A fork swivels under a moving table on a 10 mm shank, in two matched angular contact bearings, 10 x 26 x 8, set back to back. Their outer rings sit against the two faces of a housing web 13 mm long with a 22 mm bore. This part fills the space between the inner rings, whose faces are 14.6 mm across. An M10 x 1 nut on the shank clamps the whole stack at 20 N m. The bearings are ground to give a light preload when both pairs of rings are spaced equally, and the joint must keep that preload without anyone setting it. The room is dry. We need 360 a year.

The length decides everything here. If the part, once clamped, holds the inner rings closer together than the web holds the outer ones, the nut overloads the bearings; if further apart, they run slack. So I turn a plain sleeve from free-cutting steel and grind both faces. It is 13.014 mm long, 0.014 mm more than the web, which the nut's pull takes up, as the last sum shows.

The 10.1 mm bore slides over the shank with 0.1 mm to spare. The outside is 13.6 mm, half a millimetre inside the edge of each inner ring, so it touches nothing that stands still.

At 20 N m the nut pulls with roughly 20 / (0.2 × 0.010) = 10 kN. Inside the 0.3 mm edge chamfers each end face has 43 mm², so it bears about 235 MPa. Cold-drawn bar of this steel stands that.

But the same pull shortens the stack. The sleeve's full section is 65 mm², so it gives 10 000 × 13 / (65 × 210 000) = 0.0095 mm. The halves of the inner rings that face it, 8 mm in all on 89 mm², give another 0.004 mm. A sleeve of just the web's length would let the inner rings come 0.014 mm too close, where a light preload takes up only a few thousandths, so the bearings would run too tight. So each sleeve is ground to 0.014 mm over the measured length of its own web: 13.014 mm for a web of 13.000 mm.

CAD program (FreeCAD, mm):

```python
"""Upper spacer."""

import FreeCAD as App
import Part
from FreeCAD import Vector

EDGE = 0.3
SWIVEL_W = 8
COLLAR_D = 13.6  # collar and spacer meet the inner rings only
SEAT_PILOT_H = 5  # the far bearing reaches to its end
UPPER_SEAT_H = 24  # this part's housing, from the table's underside down to its mouth, where the near bearing ends
UPPER_WEB_H = UPPER_SEAT_H + SEAT_PILOT_H - 2 * SWIVEL_W  # the web of this housing
NUT_GIVE = 0.014  # the nut's pull shortens spacer and inner rings by so much; each spacer is ground so far over its own web's measured length
SPACER_BORE = 10.1


def half_section(points):
    """Half of a turned section, from points (radius, z)."""
    corners = [Vector(r, 0, z) for r, z in points]
    return Part.Face(Part.makePolygon(corners + corners[:1]))


def ring_section(outside, bore, height, edge=EDGE):
    r, b = outside / 2, bore / 2
    return half_section([(b + edge, 0), (r - edge, 0), (r, edge), (r, height - edge), (r - edge, height), (b + edge, height), (b, height - edge), (b, edge)])


spacer = ring_section(COLLAR_D, SPACER_BORE, UPPER_WEB_H + NUT_GIVE).revolve(Vector(0, 0, 0), Vector(0, 0, 1), 360)

result = spacer
Part.show(result)
```
